Outer shell of a parcel compartment's door on a street vehicle. Datum: its outer face is z 0, positive inward; x runs from the latch edge to the hinge edge, y from mid-height.

- Space: posts at x −2 and 416. The next doors' places begin at y ±276.25.
- Hinge: an upright 8 mm rod at x 401, z 11, in bushes of 9 mm outside diameter, one at the top and one at the bottom. The door opens by 105°.
- Behind it a fixed frame lies at z 25.
- A separate inner sheet, 545.3 mm high, closes the back at z 20 as far as x 384 and carries seal, latch striker and check cord.
- Load: 220 N at the free edge when the cord stops the open door.
- No hinge or handle may show. Rain, sun, vandals.
- 80 a year.

I fold a shallow tray from 1.5 mm 5052 sheet, 412 × 548.5 mm, which leaves 4 mm between neighbouring doors. It bends and welds well, and it is light.

Top, bottom and latch edges fold back to 20 mm, where the inner sheet lies between them. Welded together they form a box, which resists the twist when the cord, 30 mm below the top edge and only 140 mm from the rod, stops the door.

The hinge edge is different. At 20 mm deep, its rear corner would swing at √(11² + 9²) = 14.2 mm round the rod, and the frame is only 14 mm away. I stop that fold at 8 mm. At the front the bend's 3 mm outer radius helps: the corner swings at 14.3 mm, past a post at 15 mm.

The top and bottom folds carry the 9 mm holes for the bushes. They are reamed after folding, so that both lie on one line. The rod stays hidden behind the face.

The part in FreeCAD (millimetres):

```python
"""Half door."""

import math
import FreeCAD as App
import Part
from FreeCAD import Vector


def flange(start, end, up, length, t):
    """Folds a flange of sheet t, with an inner radius of t, from the line start to end on the sheet's inner face. The metal lies left of that line, seen from up; length is the straight part."""
    start, end, up = Vector(*start), Vector(*end), Vector(*up)
    along = (end - start).normalize()
    out = along.cross(up)
    centre = start + up * t

    def at(r, a, more=0):
        return centre + out * (r * math.sin(a)) + up * (more - r * math.cos(a))

    a = math.pi / 2
    corners = [at(t, a), at(t, a, length), at(2 * t, a, length), at(2 * t, a)]
    edges = [Part.Arc(at(t, 0), at(t, a / 2), at(t, a)).toShape()]
    edges += [Part.LineSegment(p, q).toShape() for p, q in zip(corners, corners[1:])]
    edges.append(Part.Arc(at(2 * t, a), at(2 * t, a / 2), at(2 * t, 0)).toShape())
    edges.append(Part.LineSegment(at(2 * t, 0), at(t, 0)).toShape())
    return Part.Face(Part.Wire(edges)).extrude(end - start)


SHEET_T = 1.5
UNIT = 65
DOOR_WIDTH = 412
DOOR_DEPTH = 20
DOOR_GAP = 4
HINGE_INSET = 11
HINGE_BUSH = 9


def door_height(units):
    return units * UNIT - DOOR_GAP


units = 8.5

t, half = SHEET_T, door_height(units) / 2
x0, x1, y = 2 * t, DOOR_WIDTH - 2 * t, half - 2 * t

tray = Part.makeBox(x1 - x0, 2 * y, t, Vector(x0, -y, 0))
tray = tray.multiFuse([
    flange((x0, -y, t), (x1, -y, t), (0, 0, 1), DOOR_DEPTH - 2 * t, t),
    flange((x1, y, t), (x0, y, t), (0, 0, 1), DOOR_DEPTH - 2 * t, t),
    flange((x0, y, t), (x0, -y, t), (0, 0, 1), DOOR_DEPTH - 2 * t, t),
    flange((x1, -y, t), (x1, y, t), (0, 0, 1), 8 - 2 * t, t),
]).removeSplitter()
tray = tray.cut(Part.makeCylinder(HINGE_BUSH / 2, 2 * half, Vector(DOOR_WIDTH - HINGE_INSET, -half, HINGE_INSET), Vector(0, 1, 0)))

result = tray
Part.show(result)
```
